Closes the open ends of a robot's hollow aluminium arm.
- Datum: centre of the arm's end face.
- The end is 136 mm wide and 80 mm high, with sides crowned to a 130 mm radius and 10 mm corners. Both ends have this section, and one part must fit either.
- M4 threads at (±55, ±29) mm, 11 mm deep.
- With its screws it may stand out 12 mm at most, as it adds to the arm's sweep.
- It keeps fingers and dust out and takes an occasional knock. No other load.
- Dry factory, 5 to 40 °C, in plain view beside white painted parts.
- 1600 a year: two on each robot.

At 1600 a year and with a crowned outline, a moulding pays for its tool. The part is ABS, coloured white, so it needs no paint. The outline is symmetrical both ways, so one mould serves both ends.

It is a shallow shell, 7.5 mm high with 2.5 mm walls, that continues the arm's own outline at the rim. The sides draw in at 2°, which lets the part leave the mould. The outer edge is rounded to 4 mm and the inner one to 1.5, which keeps the wall even round the corner.

Four bosses, 8 mm across at the rim, carry the screws' clamping force straight to the arm's end face, so the shell's top is not bent when they are tightened. Their holes are 4.5 mm and slightly drafted. The gate is on the rim, where the arm hides it.

The model, in CadQuery:

```python
"""End cap."""

import math
import cadquery as cq

ARM1_H = 80
M4_CLEAR = 4.5


def grid(dx, dy, x=0, y=0):
    return [(x + i * dx / 2, y + j * dy / 2) for i, j in ((1, 1), (-1, 1), (-1, -1), (1, -1))]


def tan(angle):
    return math.tan(math.radians(angle))


BEAM_W, BEAM_CROWN, BEAM_R = 136, 130, 10
CAP_H, CAP_R, CAP_SCREWS = 7.5, 4, grid(110, 58)
SHELL, SHELL_DRAFT, ROOT_R = 2.5, 2, 1  # small mouldings


def taper(d, low, high, angle, at=((0, 0),)):
    """A drafted boss or core: d across at low, narrowing upward by the angle."""
    cone = cq.Solid.makeCone(d / 2, d / 2 - (high - low) * tan(angle), high - low)
    return (
        cq.Workplane("XY", origin=(0, 0, low))
        .pushPoints(list(at))
        .eachpoint(lambda loc: cone.moved(loc), True)
    )


def beam_outline(deck=0, side=0, r=BEAM_R):
    """Flat top and bottom, crowned sides, rounded corners."""
    y = ARM1_H / 2 - deck
    crown = BEAM_W / 2 - side
    x = BEAM_W / 2 - BEAM_CROWN + math.sqrt((BEAM_CROWN - side) ** 2 - y**2)
    return (
        cq.Sketch()
        .arc((x, -y), (crown, 0), (x, y))
        .segment((x, y), (-x, y))
        .arc((-x, y), (-crown, 0), (-x, -y))
        .segment((-x, -y), (x, -y))
        .assemble()
        .vertices()
        .fillet(r)
        .reset()
    )


def end_cap_solids():
    """Outside, room and screw holes."""
    body = (
        cq.Workplane("XY")
        .placeSketch(beam_outline())
        .extrude(CAP_H, taper=SHELL_DRAFT)
        .faces(">Z")
        .edges()
        .fillet(CAP_R)
    )
    room = (
        cq.Workplane("XY", origin=(0, 0, -1))
        .placeSketch(beam_outline(SHELL, SHELL, BEAM_R - SHELL))
        .extrude(CAP_H - SHELL + 1, taper=SHELL_DRAFT)
        .faces(">Z")
        .edges()
        .fillet(CAP_R - SHELL)
        .cut(taper(8, 0, CAP_H, -SHELL_DRAFT, CAP_SCREWS))
    )
    roots = [e for w in room.faces(">Z").val().innerWires() for e in w.Edges()]
    room = room.newObject(roots).fillet(ROOT_R)
    holes = taper(M4_CLEAR, -0.5, CAP_H + 1, -1, CAP_SCREWS)
    return body, room, holes


def moulding(body, room, holes):
    return body.cut(room).cut(holes)


result = moulding(*end_cap_solids())
```
